Two feeds of a desktop mill each need this part, 400 a year, to hold a screw's two bearings in line with its motor; sizes are from the motor's axis and the 3 mm plate on which the part stands. The plate's 22.02 mm hole is filled from the far side to 2 mm by the motor's pilot, and screws reach M3 motor threads on a 31 mm square; the flanged bearings, 17 mm across with flanges 19 by 1.2 mm, measure 14.4 mm over their outer faces, the far one 46.4 mm from the plate, and a 16 mm coupling before them has set screws at 11.5 and 24.5 mm. Thrust reaches 400 N, rubber buffers 6 mm across sit 28 mm to each side at 15.5 mm or on the end 13 mm off axis, and past 18 mm the part must pass a 40 mm gap, with a cover 18.8 mm from the axis.

Bearings and motor must share one axis, so I mill the spigot, coupling chamber and bearing bore in one set-up, from 6061 aluminium. The 21.98 mm spigot is only 0.6 mm high; with the motor's 2 mm pilot it stays clear inside the plate's hole, and the screws clamp the plate itself.

The bearings go in from both sides of a 12 mm wall, with their flanges outside. Thrust then presses a flange on the wall: 400 N on a 17.8 to 19 mm ring is 11.5 MPa. The 20 mm chamber passes both flange and coupling.

The base flange is 64 mm wide and 15.5 mm thick, so it seats the two side buffers. Beyond it the nose narrows to 24 mm. The gap would pass more, but the motor screws' 5.5 mm heads leave only 25.5 mm between them. Its other width stays 37 mm, enough for the end buffer and 0.3 mm short of the cover.

Two 5 mm holes, from different sides, lead a key to the coupling's set screws.

The model, in CadQuery:

```python
"""Bearing housing. Stands on the plate that carries the motor (z = 0); the screw's fixed bearings sit in its nose."""

import cadquery as cq

SHEET = 3.04
CLEAR = {3: 3.4, 4: 4.5, 5: 5.5}  # ISO 273 medium
EDGE = 0.4  # broken edges and lead-ins
MOTOR_HOLES = 31
PILOT_D = 22
SPIGOT_D = PILOT_D - 0.02
SPIGOT_H = 0.6
SPIGOT_EDGE = 0.3
SHAFT_L = 18
COUPLING_L = 20
COUPLING_HUB = 7
COUPLING_Z, COUPLING_SCREW = SHAFT_L - COUPLING_HUB, COUPLING_HUB / 2
BEARING_OD = 17
BEARING_FLANGE = 1.2
SEAT_GRIP = 0.01
BEARING_SEAT = BEARING_OD - SEAT_GRIP
HOUSING_WALL, HOUSING_FLANGE, HOUSING_W, HOUSING_NOSE, HOUSING_D = 12, 15.5, 64, 24, 37
BEARING_SPAN = HOUSING_WALL + 2 * BEARING_FLANGE
LOCK_NUT_H = 3
THREAD_OUT = 0.5
END_L = COUPLING_HUB + THREAD_OUT
CHAMBER_D, KEY_HOLE_D = 20, 5  # room for the coupling, and the ways to its two set screws
MOTOR_KEY_Z, SCREW_KEY_Z = COUPLING_Z + COUPLING_SCREW, COUPLING_Z + COUPLING_L - COUPLING_SCREW
CLAMP_L = BEARING_SPAN + LOCK_NUT_H + THREAD_OUT  # what a screw's fixed end carries
SCREW_END_Z = COUPLING_Z + COUPLING_L - COUPLING_HUB
SHOULDER_Z = SCREW_END_Z + END_L + CLAMP_L
HOUSING_L = SHOULDER_Z - BEARING_FLANGE - SHEET

spigot = (
    cq.Workplane("XY")
    .circle(SPIGOT_D / 2)
    .extrude(-SPIGOT_H)
    .faces("<Z")
    .edges()
    .chamfer(SPIGOT_EDGE)
)
chamber = (
    cq.Workplane("XY", origin=(0, 0, -SPIGOT_H))
    .circle(CHAMBER_D / 2)
    .extrude(SPIGOT_H + HOUSING_L - HOUSING_WALL)
)
seat = cq.Workplane("XY").circle(BEARING_SEAT / 2).extrude(HOUSING_L)
motor_holes = (
    cq.Workplane("XY")
    .rarray(MOTOR_HOLES, MOTOR_HOLES, 2, 2)
    .circle(CLEAR[3] / 2)
    .extrude(HOUSING_FLANGE)
)
screw_key_hole = (
    cq.Workplane("YZ", origin=(0, 0, SCREW_KEY_Z - SHEET))
    .circle(KEY_HOLE_D / 2)
    .extrude(HOUSING_NOSE / 2, both=True)
)
motor_key_hole = (
    cq.Workplane("XZ", origin=(0, 0, MOTOR_KEY_Z - SHEET))
    .circle(KEY_HOLE_D / 2)
    .extrude(-HOUSING_D / 2)
)

housing = (
    cq.Workplane("XY")
    .box(HOUSING_W, HOUSING_D, HOUSING_FLANGE, centered=(True, True, False))
    .union(cq.Workplane("XY").box(HOUSING_NOSE, HOUSING_D, HOUSING_L, centered=(True, True, False)))
    .union(spigot)
    .cut(chamber)
    .cut(seat)
    # Chamfers at the mouths of the bearing seat
    .edges("%CIRCLE")
    .filter(lambda e: abs(e.radius() - BEARING_SEAT / 2) < 1e-4)
    .chamfer(EDGE)
    .cut(motor_holes)
    .cut(screw_key_hole)
    .cut(motor_key_hole)
)

result = housing
```
